- Closes the rear of a hip or knee drive over its driver board, against dust and damp.
- Datum: the end shield's rear face, z = 0, on the drive's axis.
- End shield: rim 140 across, with a spigot 115.9 across and 3 high.
- Seal: O-ring 116 × 1.5, lying round the spigot.
- Four M3 screws on a 132 circle, at 45 degrees to the cable side.
- Board: 88 across, its top at z = 4.6, with 7 mm of free height wanted above it.
- Two 7 mm cables leave on one side in grommets made for 8 mm holes, 8 mm either side of the centre line, at z = 7.5.
- A rubber plug for a 5 mm hole in 2 mm sheet goes on the axis.
- Knocks from furniture; no working load.
- Yearly need: 20.

A round cover with a seal is a lathe job, and 6061 is strong enough where only knocks come. The flange is 140 mm across to match the shield, and 3 mm thick. Inside it a step 1.2 mm deep holds the 1.5 mm O-ring, which is squeezed by 0.3 mm, or a fifth. The 116 mm bore centres the cover on the spigot.

Wall and roof are 2 mm. The roof's underside stands 12 mm above the shield. The middle rises 3 mm more in a crown 98 mm across, hollowed from below so that it stays 2 mm thick and the plug can grip. The hollow is 94 mm across and covers the whole board, which gives 10.4 mm over it.

The two 8 mm cable holes are drilled through the side wall after turning. The screws sit on the flange outside the O-ring, so their holes need no seal.

The part in CadQuery (millimetres):

```python
"""Large cover. z counts from the drive's output face: the brief's z = 0 is z = 63 here."""

import cadquery as cq

LEAD_IN = 0.5
CLEAR = {2.5: 2.9, 3: 3.4, 4: 4.5, 5: 5.5, 6: 6.6, 8: 9}
cover_circle, cover, dome, crown = 132, 140, 120, 3
COVER_Z = 63
BOARD_Z = 66
DOME_Z = 77
PLUG_HOLE = 5
OUTLET_Y, OUTLET_Z, OUTLET_D = 8, 70.5, 8

# Half section (radius, height), with the chamfers drawn in
profile = [
    (dome / 2 + 0.2, COVER_Z),
    (cover / 2 - 0.3, COVER_Z),
    (cover / 2, COVER_Z + 0.3),
    (cover / 2, BOARD_Z - LEAD_IN),
    (cover / 2 - LEAD_IN, BOARD_Z),
    (dome / 2, BOARD_Z),
    (dome / 2, DOME_Z - 1),
    (dome / 2 - 1, DOME_Z),
    (dome / 2 - 11, DOME_Z),
    (dome / 2 - 11, DOME_Z + crown - 1),
    (dome / 2 - 12, DOME_Z + crown),
    (PLUG_HOLE / 2, DOME_Z + crown),
    (PLUG_HOLE / 2, DOME_Z + crown - 2),
    (dome / 2 - 13, DOME_Z + crown - 2),
    (dome / 2 - 13, DOME_Z - 2),
    (dome / 2 - 2, DOME_Z - 2),
    (dome / 2 - 2, COVER_Z + 1.2),
    (dome / 2 + 0.2, COVER_Z + 1.2),
]
part = cq.Workplane("XZ").polyline(profile).close().revolve(360, (0, 0), (0, 1))

screw_holes = (
    cq.Workplane("XY", origin=(0, 0, COVER_Z))
    .polarArray(cover_circle / 2, 45, 360, 4)
    .circle(CLEAR[3] / 2)
    .extrude(BOARD_Z - COVER_Z)
)
outlets = (
    cq.Workplane("YZ", origin=(dome / 2, 0, 0))
    .pushPoints([(OUTLET_Y, OUTLET_Z), (-OUTLET_Y, OUTLET_Z)])
    .circle(OUTLET_D / 2)
    .extrude(-5)
)

result = part.cut(screw_holes).cut(outlets)
```
